A 9 kg battery slides into a robot and plugs in at its far end; when the hatch is closed, this part must keep the battery on its plug with at least 50 N while the robot drives over rough ground. The battery's near face is 200 mm wide and 96 high, with a finger grip from 48 to 72 mm above its lower edge, and the hatch's inner face stands 7.9 mm from it, give or take a few tenths. The bay is shut but may be damp, and 60 pieces are needed a year.

The gap varies, so the push should change little with it. Soft polyurethane foam does that better than a stiff spring or a hard stop, and it can be glued to the hatch. It must be a polyether grade, since polyester foam breaks down in the damp.

A 12 mm sheet squeezed to 7.9 mm gives up a third of its thickness, where this foam presses with about 15 kPa. The 50 N then need at least 3,300 mm². A strip of 170 × 24 mm, about 4,000 mm², would give 60 N when new.

That is too little to last. Foam that stays squeezed can lose a third of its push over the months, which would leave 40 N, 10 N short of the need. So I cut the strip 40 mm high instead of 24: 170 × 40 mm, about 6,700 mm², gives 100 N when new and still 67 N after that loss. With its middle 24 mm above the battery's lower edge it ends at 44 mm, still below the finger grip.

It lies on the flat part of the battery's face. The corners have an 8 mm radius, so they are slower to peel. The outline is cut straight from sheet and needs no mould.

The part in CadQuery (millimetres):

```python
"""Hatch pad. Soft polyurethane foam, 15 kPa at a third of squeeze: it presses the battery onto its socket with 100 N when new, and with 67 N after losing a third."""

import cadquery as cq

PAD_T = 12
PAD = (170, 40)

result = cq.Workplane("XY").rect(*PAD).extrude(PAD_T).edges("|Z").fillet(8)
```
